A 43.5 kg vacuum pump stands on four rubber buffers set closer to its axis than the floor bolts. This part ties one buffer to one bolt.

- It lies flat on the floor. The M8 floor bolt is 25 mm outboard of the buffer's axis.
- On the buffer's axis, a Ø21 mm steel stop with a Ø9 mm through-hole stands on the part. Above it is the buffer's M8 thread, open downward. Stop and buffer must be drawn down tight, with nothing standing proud of the floor face.
- A Ø31 mm skirt surrounds the stop. Its lower edge is 9.5 mm above the floor and sinks as the buffer settles; it must not touch.
- If the rotor seizes, an estimated 4.2 kN, still to be tested, passes sideways from stop to bolt.
- Use is indoors and dry.
- We need 2,000 a year.

Two holes 25 mm apart and a flat underside call for a plate. I laser-cut it from S235, drill and countersink it, and blacken it against rust indoors.

The thickness is 6 mm. An M8 countersunk screw comes up from below, and its seat is 4.5 mm deep, so 1.5 mm of straight hole is left under the stop. A 4 mm plate could not take the whole head. At 6 mm the skirt also keeps 3.5 mm of room to sink.

The outline is a 17 mm radius round the buffer's axis and a 12 mm radius round the floor bolt, joined by straight tangents. That leaves 8 mm of steel round the countersink and 7.5 mm round the Ø9 bolt hole.

In a seizure the direct push of the bolt on its hole is 4,200 N / (8 × 6 mm²) = 88 MPa; this steel yields at 235. The force also tips the plate and turns it about its one bolt, so a test must show that it holds.

CAD program (build123d, mm):

```python
"""Foot."""

import math
from build123d import *

FOOT_T, FOOT_HOLE_R, FOOT_HOLE_D, FOOT_TOE, FOOT_HEEL = 6, 130, 9, 12, 17
BUFFER_R = 105
BUFFER_THREAD = 8
METRIC = {3: (0.5, 3.4, 5.5, 2.5, 6.5), 4: (0.7, 4.5, 7, 3, 8), 5: (0.8, 5.5, 8.5, 4, 9), 6: (1, 6.6, 10, 5, 11), 8: (1.25, 9, 13, 6, 15)}
UP = Vector(0, 0, 1)


def at(angle, u, t=0, z=0):
    return Vector(u, t, z).rotate(Axis.Z, angle)


def outline(points, plane=Plane.XZ):
    """A closed sketch through (x, y) or (x, y, corner radius)."""
    with BuildSketch(plane) as sketch:
        Polygon(*[p[:2] for p in points], align=None)
        for x, y, radius in (p for p in points if len(p) == 3):
            fillet(sketch.vertices().sort_by_distance((x, y, 0))[0], radius)
    return sketch.sketch


def turned(points):
    with BuildPart() as solid:
        revolve(outline(points), Axis.Z)
    return solid.part


def sink(places, along, profile, mode=Mode.SUBTRACT):
    """Cuts a round form (radius, depth) into the piece at each place."""
    tool = turned([(0, profile[0][1]), *profile] + ([(0, profile[-1][1])] if profile[-1][0] else []))
    return add([Plane(place, z_dir=along).location * tool for place in places], mode=mode)


def bore(places, along, d, depth, mode=Mode.SUBTRACT):
    return sink(places, along, [(d / 2, 0), (d / 2, depth)], mode)


def countersink(places, along, d, depth):
    hole = METRIC[d][1]
    sink(places, along, [(1.12 * d, 0), (hole / 2, 1.12 * d - hole / 2), (hole / 2, depth)])


reach = FOOT_HOLE_R - BUFFER_R
lean = math.degrees(math.acos((FOOT_HEEL - FOOT_TOE) / reach))
heel, toe = at(lean, FOOT_HEEL), at(lean, FOOT_TOE) + Vector(reach, 0)
with BuildPart() as foot:
    with BuildSketch():
        with BuildLine():
            Line(heel, toe)
            ThreePointArc(toe, (reach + FOOT_TOE, 0), (toe.X, -toe.Y))
            Line((toe.X, -toe.Y), (heel.X, -heel.Y))
            ThreePointArc((heel.X, -heel.Y), (-FOOT_HEEL, 0), heel)
        make_face()
    extrude(amount=FOOT_T)
    bore([(reach, 0, 0)], UP, FOOT_HOLE_D, FOOT_T)
    countersink([(0, 0, 0)], UP, BUFFER_THREAD, FOOT_T)

result = foot.part
```
